- The upper end of a removable table leg, drawn up against a plate on the table's frame.
- Datum: the centre of the leg's top, with x pointing outward to the table's edge.
- Below it, a steel tube 30 mm across leaves the datum, leaning 11° toward +x.
- The frame's plate is tapped M6 and shares this outline. It must reach beyond x = 40 mm to be welded to a ring there.
- M6 screws with 12 mm washers go in from below, turned with a 4 mm key whose long arm is 70 mm.
- Loads: 40 N m sideways from a knock at the foot, and 14 N m that opens the joint on the inner side.
- An untrained owner must not be able to fit the leg facing the wrong way.
- The tube below is dip coated and needs an air hole at this end.
- 40,000 a year, for outdoor use.

Three screws in a long triangle settle both strength and direction. One hole lies at x = 33 mm and a pair at x = -22, y = ±14 mm, so the leg goes on only when it leans outward. The pair sits on the side that the weight tries to open. In a knock, one of them alone, 39 mm from the far edge, would pull 40 / 0.039 = 1.0 kN, which is easy for M6.

The outer hole leaves about 79 mm straight down before the leaning tube gets in the way, enough for the key. Round the pair, 5 mm remains between washer and tube for the weld.

The plate is 4 mm mild steel, pierced and blanked, then tumbled. Its edge follows the holes at 11 mm, which makes a five-sided outline 77 x 50 mm with its nose at x = 44. The 7 mm holes let all three screws start. A 4 mm hole in the middle vents the tube and locates the plate in the welding jig.

The part in OpenSCAD (millimetres):

```openscad
// Leg plate.

$fn = 96;

LEG_PLATE_T = 4;
OUTER_HOLE = 33;  // a key's long arm clears the leaning leg, and the mounting plate's nose laps the ledge ring
PAIR_X = -22;
PAIR_Y = 14;
PLATE_EDGE = 11;  // from a hole's centre to the edge
PLATE_CORNER = 8;
NOSE_ANGLE = 45;  // of each slanted side
CLEARANCE_D = 7;  // ISO 273 coarse for M6
PLATE_VENT = 4;  // vents the leg and locates the plate in the welding jig
SCREW_HOLES = [[OUTER_HOLE, 0], [PAIR_X, PAIR_Y], [PAIR_X, -PAIR_Y]];
PLATE_BACK = PAIR_X - PLATE_EDGE;
PLATE_SIDE = PAIR_Y + PLATE_EDGE;
PLATE_NOSE = OUTER_HOLE + PLATE_EDGE / sin(NOSE_ANGLE);
PLATE_SHOULDER = PLATE_NOSE - PLATE_SIDE / tan(NOSE_ANGLE);
eps = 0.01;

module plate_blank(thickness) {
    back_x = PLATE_BACK + PLATE_CORNER;
    shoulder_x = PLATE_SHOULDER - PLATE_CORNER * tan(NOSE_ANGLE / 2);
    corner_y = PLATE_SIDE - PLATE_CORNER;

    linear_extrude(thickness)
        hull() {
            for (x = [back_x, shoulder_x], y = [-corner_y, corner_y])
                translate([x, y]) circle(r = PLATE_CORNER);
            translate([OUTER_HOLE, 0]) circle(r = PLATE_EDGE);
        }
}

module hole(d) {
    translate([0, 0, -eps])
        cylinder(d = d, h = LEG_PLATE_T + 2 * eps);
}

difference() {
    plate_blank(LEG_PLATE_T);
    for (p = SCREW_HOLES)
        translate(p) hole(CLEARANCE_D);
    hole(PLATE_VENT);
}
```
